Where a shredder's shaft leaves the cutting chamber, a lip seal 100 x 130 x 12 mm must sit in a bulkhead that is split at shaft height, and this piece gives it its seat. The bulkhead has a 144 mm bore, 20 mm deep from the chamber side, and behind it a 104 mm hole; a plate on the chamber side laps the upper half of the bore's edge by 3 mm. A V-ring turning with the shaft presses its lip, up to 112 mm in diameter, on the piece's chamber-side face, the 100 mm shaft track may run 0.5 mm off centre, there is plastic dust on one side and oil or grease on the other, and 480 are needed a year.

A lip seal leaks across a split seat, so the holder is one closed ring that lies in both halves of the bore. It is turned from C45, 143.9 mm in diameter and 20 mm long, and fills the bore's depth, so the plate in front keeps it in.

The seal is pressed into a 130 mm seat behind a 4 mm wall. That wall's outer face is finished as the V-ring's track. Its 103 mm hole leaves 1.5 mm round the shaft, three times the expected run-out.

A groove 4 mm wide and 139.2 mm in diameter takes a 3 mm O-ring, squeezed by a fifth, which seals the outside across the split. Between groove and seat 4.6 mm of steel remains. Rim, groove and seat are cut in one chucking, so they run true to each other.

The part in build123d (millimetres):

```python
"""Seal holder. Seat for a seal DIN 3760, 130 H8, with its lead-in; the V-ring runs on the face z = 0."""

from build123d import *

COLLAR_D = 100
CHAMBER_SEAL = (COLLAR_D, 130, 12)
HOLDER_D, HOLDER_L, HOLDER_WALL, HOLDER_HOLE_D, HOLDER_GROOVE = 144, 20, 4, 103, (139.2, 8, 12)  # carries a chamber seal in the split bulkhead


def turned(*outline):
    """A body of revolution about Z from its (radius, z) outline; a third number rounds that corner."""
    with BuildPart() as part:
        with BuildSketch(Plane.XZ) as sketch:
            with BuildLine():
                Polyline(*[corner[:2] for corner in outline], close=True)
            make_face()
            for r, z, radius in (corner for corner in outline if len(corner) == 3):
                fillet(sketch.vertices().sort_by_distance((r, z, 0))[0], radius)
        revolve(axis=Axis.Z)
    return part.part


hole, seat, rim = HOLDER_HOLE_D / 2, CHAMBER_SEAL[1] / 2, HOLDER_D / 2 - 0.04
floor, start, stop = HOLDER_GROOVE[0] / 2, *HOLDER_GROOVE[1:]

result = turned(
    (hole, 0), (rim - 0.5, 0), (rim, 0.5), (rim, start), (floor, start), (floor, stop), (rim, stop), (rim, HOLDER_L - 1), (rim - 1, HOLDER_L),
    (seat + 0.5, HOLDER_L), (seat, HOLDER_L - 2), (seat, HOLDER_WALL), (hole, HOLDER_WALL),
)
```
